Our quadcopter's battery slides in from the tail and is changed by children, without tools. Design its tray; a welded lid closes it at z 23.4. Datum: floor at the craft's centre, y to the tail, mm.

The bay is 28 wide, its floor at z 12.2, its end wall at y −8. The body's tail is at y 58, and fingers need something to hold beyond it. For locking, the bay's floor, 1.2 thick, has a window 13 wide whose rear edge is at y 56.2.

Inside go a soft cell, 25 × 45 × 9, from y −0.5; a contact block at the front, 14 wide and 5 long, underside z 15, with a flange 17 wide at y −6.9 to −5.9; and a charging board, 17 × 19 × 1, underside z 19.8, with a micro-USB socket, 7.5 wide, facing the tail. Plugging in must not push on the cell.

Make 100,000 a year, with no side-moving cores.

The lock should open with the same pinch that pulls the battery out, so I put it in the tray's floor under the finger grip. The tray is ABS, 27.6 mm wide with 1 mm walls, and stands 8.5 mm out of the tail with ridges for the fingers.

A tongue, 12 mm wide and 1.3 mm thick, runs from y 44 to 64. Its barb drops into the window with 0.2 mm of play. It must rise 1 mm to pass the bay's floor, and 12 mm from the root that strains it by 1.5 × 1.3 × 1 / 12² = 1.4%, which ABS bears. A plain tongue doesn't stop there: a harder pinch lifts its end 6.2 mm, to the charging board, and that strains it by 1.5 × 1.3 × 6.2 / 20² = 3.0%, where ABS yields. So the tongue has two posts on top, 3.4 mm high and 1.2 mm thick, at the corners of its end. They meet the board, which the lid holds down, after 2.8 mm, at 1.5 × 1.3 × 2.8 / 20² = 1.4%, when the barb has risen 1.2 mm and is free. The slots round the tongue let the mould form it by opening straight.

The cell lies on two ribs, 0.1 mm above the tongue's height, so the latch never rubs the soft pouch. Ribs behind the contact block's flange take the push of plugging in the battery. Others, between cell and charging board, take the push of the USB plug. Both connectors drop into notches in the rim.

CAD program (FreeCAD, mm):

```python
"""Battery case. A tray with a latch tongue in its floor. The tongue runs on under the ribbed tail, so that the pinch that draws the battery also frees it."""

import math
import FreeCAD as App
import Part
from FreeCAD import Vector

FINE = 0.5
CELL = (25, 45, 9)  # 902545 pouch, 3.7 V 800 mAh
PACK_X, PACK_FRONT, PACK_REAR, PACK_Z, PACK_TOP, PACK_WALL = 13.8, -8, 66.5, 12.3, 24.4, 1
CELL_Y = -0.5
CONTACT_W = 14
CONTACT_Z = 15
LATCH_ROOT = 44
LATCH_TIP = 56
LATCH_END = 64
LATCH_W = 12
LATCH_T = 1.3
BARB = 1.1
STOP_T, STOP_H = 1.2, 3.4  # posts on the tongue's end: thickness, height
CELL_Z = PACK_Z + LATCH_T + 0.1  # on two ribs, clear of the latch
GRIP_RIBS = [59.6 + 2.2 * k for k in range(3)]  # y of the ridges on the battery's tail
CHARGER = (17, 19, 1)
CHARGER_Z = 19.8
USB = (7.5, 5, 2.5)  # micro-USB B receptacle


def oblong(x0, x1, y0, y1, z, r=0):
    if not r:
        return Part.makePolygon([Vector(x0, y0, z), Vector(x1, y0, z), Vector(x1, y1, z), Vector(x0, y1, z), Vector(x0, y0, z)])
    corners = [(x1 - r, y1 - r, 0), (x0 + r, y1 - r, 90), (x0 + r, y0 + r, 180), (x1 - r, y0 + r, 270)]
    arcs = [Part.makeCircle(r, Vector(x, y, z), Vector(0, 0, 1), a, a + 90) for x, y, a in corners]
    edges = []
    for arc, following in zip(arcs, arcs[1:] + arcs[:1]):
        edges += [arc, Part.makeLine(arc.Vertexes[-1].Point, following.Vertexes[0].Point)]
    return Part.Wire(edges)


def brick(x0, x1, y0, y1, z0, z1, angle=0, r=0):
    """An oblong extruded from z0 to z1; it narrows toward z1 by the draft angle."""
    base = oblong(x0, x1, y0, y1, z0, r)
    if not angle:
        return Part.Face(base).extrude(Vector(0, 0, z1 - z0))
    d = abs(z1 - z0) * math.tan(math.radians(angle))
    end = oblong(x0 + d, x1 - d, y0 + d, y1 - d, z1, r - d if r else 0)
    return Part.makeLoft([base, end], True, True)


def pair(shape):
    """A feature and its mirror image on the other side of the body."""
    return [shape, shape.mirror(Vector(0, 0, 0), Vector(1, 0, 0))]


def side_view(points, x0, x1):
    """An outline of (y, z) points, extruded across the body."""
    outline = Part.makePolygon([Vector(x0, y, z) for y, z in [*points, points[0]]])
    return Part.Face(outline).extrude(Vector(x1 - x0, 0, 0))


PACK_RIM = PACK_TOP - PACK_WALL


def pack_body(z, less=0):
    return brick(less - PACK_X, PACK_X - less, PACK_FRONT + less, PACK_REAR - less, PACK_RIM, z, FINE, 1.5 - less)


CHARGER_FRONT, USB_Z = PACK_REAR - PACK_WALL - 0.15 - CHARGER[1], CHARGER_Z + CHARGER[2]


def pack_windows():
    """Notches in the tray's rim: for the contact block in front, and the charging socket behind."""
    return [
        brick(-CONTACT_W / 2 - 0.1, CONTACT_W / 2 + 0.1, PACK_FRONT - 1, PACK_FRONT + 2, CONTACT_Z, PACK_RIM, -FINE),
        brick(-USB[0] / 2 - 0.15, USB[0] / 2 + 0.15, PACK_REAR - 2, PACK_REAR + 1, USB_Z - 0.1, PACK_RIM, -FINE),
    ]


floor, cell_end, ledge = PACK_Z + PACK_WALL, CELL_Y + CELL[1], LATCH_W / 2 + 1.3

p = pack_body(PACK_Z)
p = p.makeChamfer(0.4, [e for e in p.Edges if e.CenterOfMass.z < PACK_Z + 0.01])
p = p.multiFuse([side for y in GRIP_RIBS for side in pair(brick(PACK_X - 0.6, PACK_X + 0.6, y - 0.6, y + 0.6, PACK_RIM, PACK_Z + 1, FINE, 0.3))])
p = p.removeSplitter()
for tool in [pack_body(floor, PACK_WALL), *pack_windows()]:
    p = p.cut(tool)

inside = pair(brick(CONTACT_W / 2 + 0.2, PACK_X - 0.6, PACK_FRONT + 2.2, PACK_FRONT + 3.3, floor, PACK_RIM - 1.2, FINE))  # back up the contact block
inside += pair(brick(ledge, ledge + 3.7, cell_end + 0.6, CHARGER_FRONT - 0.05, floor, PACK_RIM - 1.2, FINE))  # locate the cell, and take the charging plug's push
for y in (CHARGER_FRONT - 0.5, PACK_REAR - 3.5):
    inside += pair(brick(ledge + 0.1, ledge + 1.2, y, y + 3, floor, CHARGER_Z, FINE))  # carry the charging board
inside += pair(brick(ledge + 0.2, CELL[0] / 2 - 1.7, CELL_Y, cell_end, floor, CELL_Z))  # carry the cell
inside.append(side_view([(LATCH_ROOT - 3, floor), (LATCH_ROOT - 1, PACK_Z + LATCH_T), (LATCH_END, PACK_Z + LATCH_T), (LATCH_END, floor)], -LATCH_W / 2, LATCH_W / 2))
p = p.multiFuse(inside).removeSplitter()

slot = brick(-LATCH_W / 2 - 1, LATCH_W / 2 + 1, LATCH_ROOT, LATCH_END + 1, PACK_Z, floor, r=0.4)
slot = slot.cut(brick(-LATCH_W / 2, LATCH_W / 2, LATCH_ROOT - 1, LATCH_END, PACK_Z, floor))
p = p.cut(slot)

latch = [side_view([(LATCH_TIP - 5.5, PACK_Z), (LATCH_TIP, PACK_Z), (LATCH_TIP, PACK_Z - BARB), (LATCH_TIP - 1.2, PACK_Z - BARB)], -LATCH_W / 2, LATCH_W / 2)]
latch += [brick(1 - LATCH_W / 2, LATCH_W / 2 - 1, y - 1.1, y, PACK_Z, PACK_Z - BARB, 5) for y in GRIP_RIBS]  # the release tab's ridges
latch += pair(brick(LATCH_W / 2 - STOP_T, LATCH_W / 2, LATCH_END - STOP_T, LATCH_END, PACK_Z + LATCH_T, PACK_Z + LATCH_T + STOP_H, FINE))  # meet the charging board before a hard pinch overstrains the tongue
p = p.multiFuse(latch).removeSplitter()

result = p
Part.show(result)
```
